Two equal pins are needed in the hook that closes a roll gripper: one is the hook's pivot, the other anchors the rod of the air cylinder that swings it.

- Both sit in a pair of 8 mm plates, 96 mm over their outer faces, with 16.2 mm holes.
- Pivot: the hook turns on two 16 mm plain bushes, each 20 mm long, whose outer ends are 0.5 mm inside the plates.
- Anchor: a 16 mm wide rod eye at mid-span, pulling or pushing with up to 480 N.
- Pivot load: up to 1.7 kN across the pin.
- The pins must come out for service without a press and must not work loose.
- Indoors, 24 a year.

The bushes set the diameter: 15.92 mm runs freely in 16 mm. At the pivot each bush passes 850 N to its plate over a 14.5 mm lever. That is 12.3 N·m on 396 mm³, or 31 MPa. The anchor's mid-span load gives 480 × 88 / 4 = 10.6 N·m, or 27 MPa. One pin therefore serves both places.

It is turned from 42CrMo4 bar and zinc plated. A 22 mm head, 4 mm thick, stops it on one side. On the other a 12 mm groove, 1.35 mm wide, takes a standard E-clip, which comes off with a screwdriver.

The groove starts 99.3 mm from the head: 96 mm of grip, 3 mm for a washer that gives the clip a flat face, and 0.3 mm of float. The plates are welded to a rolled 80 mm tube, which alone may be 0.8 mm over size. Where the clip then misses its groove, the washer is left out, which frees 3 mm, and the clip bears on the plate. Beyond the groove 4 mm of pin back the clip, the last 1 mm of it chamfered to lead the pin in.

The part in OpenSCAD (millimetres):

```openscad
// Hook pin.

$fn = 96;

BEAM_TUBE = [80, 120, 4, 8];
CHEEK_T = 8;
PIN_WASHER = [17, 30, 3];
PIVOT_PIN = [16, 38, 12, 1.35, PIN_WASHER[2]];
HOOK_PIN = [16, BEAM_TUBE[0] + 2 * CHEEK_T, PIVOT_PIN[2], PIVOT_PIN[3], PIVOT_PIN[4]];
PIN_HEAD = 4;
PIN_FLOAT = 0.3;
PIN_TAIL = 4;
TIP_CHAMFER = 1;
HEAD_CHAMFER = 0.5;

// Head above z = 0, shank toward -z, with the groove for its E-clip.
module clevis_pin(d, grip, groove, width, washer) {
    r = d / 2 - 0.04;
    head_r = d / 2 + 3;
    seat = -grip - washer - PIN_FLOAT;
    tip = seat - width - PIN_TAIL;

    rotate_extrude()
        polygon([
            [0, tip],
            [r - TIP_CHAMFER, tip],
            [r, tip + TIP_CHAMFER],
            [r, seat - width],
            [groove / 2, seat - width],
            [groove / 2, seat],
            [r, seat],
            [r, 0],
            [head_r, 0],
            [head_r, PIN_HEAD - HEAD_CHAMFER],
            [head_r - HEAD_CHAMFER, PIN_HEAD],
            [0, PIN_HEAD]
        ]);
}

clevis_pin(HOOK_PIN[0], HOOK_PIN[1], HOOK_PIN[2], HOOK_PIN[3], HOOK_PIN[4]);
```
